The air regulators of our dispensing robot sit in a box on its left column. A folded chassis forms the front, top, bottom and right wall and carries everything. This cover closes the left side and the back. It must come off while the box stays on the column. 300 a year.

Datum: the middle of the front's lower edge; x right, y back, z up.
- The box is 78 wide and 262 high. The chassis offers flanges at x = −37.8 on the left and y = 75 at the back.
- M3 threads at the back: x −28 and 8, at z 8.5 and 253.5; x 31.5, at z 132 and 164.
- M3 threads on the left: y 9, at z 60 and 202.
- The column's face is at x = 42. From z 166 to 259 the leg of its sheet cap hangs in front of that face, out to x = 40.2.

It carries no load. Hands meet its edges, and it should match the painted chassis.

Two sides that meet at a corner need one bend and no welding, so the cover is an L of 1.2 mm steel, laser-cut, bent and powder coated. It carries nothing, and the bend stiffens both walls.

The left wall runs from the front face to the back. The back wall runs to x = 39, which leaves 3 mm to the column and 1.2 mm to the leg of its cap. With eight screws out, the cover slides off to the left, and the column never gets in the way.

The holes are 3.8 for M3. The 0.8 of play takes up the tolerance of the bend and the thickness of the paint, since screws in two directions must all find their threads.

The long cut edges are brushed to a radius of 0.3. That protects hands, and paint covers a rounded edge better than a sharp one.

The part in CadQuery (millimetres):

```python
"""Regulator cover."""

import cadquery as cq

EDGE_BREAK, BRUSHED_FROM = 0.3, 20  # on edges that a hand meets; those of steel sheet are brushed round from this length on
BOX_W = 78
BOX_D = 75
BOX_H = 262
BOX_T = 1.2
BACK_SCREWS = [(x, z) for x in (-28, 8) for z in (8.5, BOX_H - 8.5)] + [(31.5, 132), (31.5, 164)]
LEFT_SCREWS = [(9, 60), (9, 202)]


def regulator_cover_sheet():
    """Left wall and back. It carries nothing, and comes off with the box on its column."""
    t = BOX_T
    left, rear = -BOX_W / 2, BOX_D + t
    # bent at an inner radius of t
    cover = (
        cq.Workplane("XY")
        .moveTo(left, 0)
        .lineTo(left, rear - 2 * t)
        .tangentArcPoint((2 * t, 2 * t))
        .lineTo(BOX_W / 2, rear)
        .lineTo(BOX_W / 2, BOX_D)
        .lineTo(left + 2 * t, BOX_D)
        .tangentArcPoint((-t, -t))
        .lineTo(left + t, 0)
        .close()
        .extrude(BOX_H)
    )
    back_holes = cq.Workplane("XZ", origin=(0, rear, 0)).pushPoints(BACK_SCREWS).circle(3.8 / 2).extrude(t)
    left_holes = cq.Workplane("YZ", origin=(left, 0, 0)).pushPoints(LEFT_SCREWS).circle(3.8 / 2).extrude(t)
    return cover.cut(back_holes).cut(left_holes)


sheet = regulator_cover_sheet()

cut_faces = sheet.faces("<Z or >Z or <Y or >X")
result = cut_faces.edges().filter(lambda e: e.Length() > BRUSHED_FROM).fillet(EDGE_BREAK)
```
